- Lower half of a telescoping shovel shaft; its free end plugs into the blade.
- Datum: the blade end of this tube.
- It slides on a dished oval tube, 31.7 x 21.7 mm, whose 8 mm sprung button must catch it in two positions 204 mm apart. Extended, that button is at 297 mm and the inner tube ends at 253 mm.
- The extended position must catch even when the shaft is snatched out.
- Blade socket: bore 36.2 x 26.0 mm, covering the first 81 mm. Another 8 mm button, at 38 mm, locks there. All buttons lie in line on one end of the long axis.
- A plug closes the blade end; its 4.7 mm barb is at 18 mm, on the opposite side.
- Loads: 460 N at the grip, 559 mm away, bending along the long axis; 1,000 N push or pull.
- Melt water must escape. 20,000 a year.

Bending decides the section. The collapsed-position hole, at 93 mm, is empty when the shaft is extended and lies just outside the socket. There the moment is 460 × 466 = 214 N m. With a section modulus of 1,110 mm³ that is 193 MPa, so 6061-T6 holds, though the hole's edge yields locally.

The outside is 35.6 x 25.4 mm, for 0.3 mm of play a side in the socket, and the bore is 32.2 x 22.2 mm, for 0.25 mm on the inner tube. Walls are 1.6 mm in the dishes and 1.7 mm at the ends. The dishes stop the tubes turning, so buttons meet their holes.

It is cut 317 mm long from cold-drawn tube and drilled in a jig. The extended hole is 9.5 mm, to give a fast-moving button time to rise; the collapsed one is 8.5 mm. The blade button is guided in 8.4 mm. A 4.5 mm hole in each dish drains water.

The part in OpenSCAD (millimetres):

```openscad
// Outer tube. Places run along z from the centre of the grip; the brief's datum, the blade end, is at z = 559.

$fn = 96;

OVAL_L = 35.6;
SKIN = [OVAL_L, 25.4, 9.6];
BORE = [32.2, 22.2, 9];  // of the outer tube, whose wall is 1.6 in the dishes, 1.7 at the ends and 2 in the corners
DISH = 2;
LOBE_Y = 7;
OUTER_FROM = 242;
OUTER_TO = 559;
LENGTH_LOCK_AT = 262;
DRAIN_AT = 510;
BLADE_LOCK_AT = 521;
STROKE = 204;  // the shaft is 598 long extended and 394 collapsed
GUIDE_HOLE = 8.4;
LOCK_HOLE = 8.5;
DRAIN_HOLE = 4.5;
CATCH_HOLE = 9.5;  // for the extended length: the button has time to rise when the shaft is snatched out
PLUG_BARB_AT = 18;
BARB_HOLE = 5;

// Points along an arc, without its last one, where the next arc starts.
function arc(centre, r, from, to, steps = $fn / 4) =
    [for (i = [0 : steps - 1])
        let (t = from + (to - from) * i / steps)
        centre + r * [cos(t), sin(t)]];

// The outline of an oval with dished long sides.
module oval(sizes) {
    length = sizes[0];
    width = sizes[1];
    lobe = sizes[2];
    r = width / 2 - LOBE_Y;
    bulge = (length - width) / 2 + LOBE_Y - lobe;
    end = 2 * atan(bulge / LOBE_Y);
    side = 90 + 2 * atan(DISH / lobe);
    waist = LOBE_Y + r - DISH;
    end_r = r + LOBE_Y / sin(end);
    dish_r = lobe / sin(side - 90) - r;

    half = concat(
        arc([length / 2 - end_r, 0], end_r, -end, end),
        arc([lobe, LOBE_Y], r, end, side),
        arc([0, waist + dish_r], dish_r, side - 180, -side),
        arc([-lobe, LOBE_Y], r, 180 - side, 180 - end)
    );
    polygon(concat(half, [for (p = half) -p]));
}

// A drill's path from a tube's axis out through one wall; toward is its angle from +x.
module cross_hole(d, z, toward) {
    translate([0, 0, z])
        rotate([0, 90, toward])
            cylinder(d = d, h = OVAL_L);
}

OUTER_HOLES = [
    [CATCH_HOLE, LENGTH_LOCK_AT, 0],
    [LOCK_HOLE, LENGTH_LOCK_AT + STROKE, 0],
    [GUIDE_HOLE, BLADE_LOCK_AT, 0],
    [DRAIN_HOLE, DRAIN_AT, 90],
    [DRAIN_HOLE, DRAIN_AT, -90],
    [BARB_HOLE, OUTER_TO - PLUG_BARB_AT, 180]
];

length = OUTER_TO - OUTER_FROM;

difference() {
    translate([0, 0, OUTER_FROM])
        linear_extrude(height = length)
            difference() {
                oval(SKIN);
                oval(BORE);
            }
    for (hole = OUTER_HOLES)
        cross_hole(hole[0], hole[1], hole[2]);
}
```
